- Purpose: squeezes the slit end of a tube onto a sliding rod, so that a skier can set a strut's length by hand. A stop inside the tube carries the lengthwise load.
- Tube: 15.5 mm seat, 16.1 mm long between a shoulder and a wire clip; bore 12.2 mm, slit 1.5 mm wide. The rod is 12 mm.
- Closing: a cam lever, 16 mm wide, pulls an M3 × 20 screw across the ring, 10.6 mm from the tube's axis. The screw's far end threads into the lever's 6 mm pivot pin, whose axis stands 5.3 mm off the face the cam bears on; it needs at least 4 mm of thread there. The cam's travel is 0.8 mm.
- The shut lever's handle lies round the ring at an inner radius of 10.25 mm.
- With the rod fully out and the wearer sitting back, the rod pushes sideways on the tube's mouth with 1.1 kN, double in a fall.
- Wet and freezing. Quantity: 28,000 a year.

The section is the same all along its width, so at this quantity I extrude it hollow in 6061-T6, saw off 16 mm lengths, then slit, drill and anodise them. The 16 mm fills the seat with 0.1 mm to spare.

The bore is 15.55 mm. Closing the tube's 12.2 mm bore onto the rod takes 0.63 mm of circumference, and the ring's own play another 0.16. The screw lies 10.6 mm out and the middle of the ring's wall 9 mm, so at the screw the two come to 0.93 mm, more than the cam's 0.8 mm. The screw is therefore first tightened, with the lever open, until the ring's play is gone; that leaves the cam 0.74 mm to close. The 2 mm slit leaves room for that.

Outside it is 20.4 mm, so the handle folds round it. The wall is 2.4 mm: in a fall, half of 2.2 kN over 2.4 × 16 mm is 29 MPa in direct pull. The screw pulls 1.6 mm outside the wall's middle, and 1.1 kN × 1.6 mm over a section modulus of 15.4 mm³ adds 115 MPa in bending. Together that is about 143 MPa, and 6061-T6 yields at 240.

The two lugs are 13 mm across together. A 20 mm screw then has 4.7 mm of thread in the lever's pin. The 3.2 mm screw hole leaves 1.2 mm of metal to the bore.

CAD program (build123d, mm):

```python
"""Clamp ring."""

from build123d import *

CLAMP_SEAT = 15.5
CLAMP_W = 16
CLAMP_D, LUG_HALF, LUG_END, CLAMP_GAP, CLAMP_SCREW_X = 20.4, 6.5, -14.5, 2, -10.6


def clamp_section():
    """The ring as it is extruded, before it is slit."""
    with BuildSketch() as section:
        Circle(CLAMP_D / 2)
        with Locations((LUG_END / 2, 0)):
            RectangleRounded(-LUG_END, 2 * LUG_HALF, 1)
        Circle(CLAMP_SEAT / 2 + 0.025, mode=Mode.SUBTRACT)
    return section.sketch.face()


section = clamp_section()
with BuildPart() as ring:
    extrude(section, CLAMP_W / 2, both=True)
    with Locations((LUG_END, 0, 0)):
        Box(-2 * LUG_END, CLAMP_GAP, CLAMP_W, mode=Mode.SUBTRACT)
    with Locations(Pos(CLAMP_SCREW_X, 0, 0) * Rot(90, 0, 0)):
        Hole(1.6)

result = ring.part
```
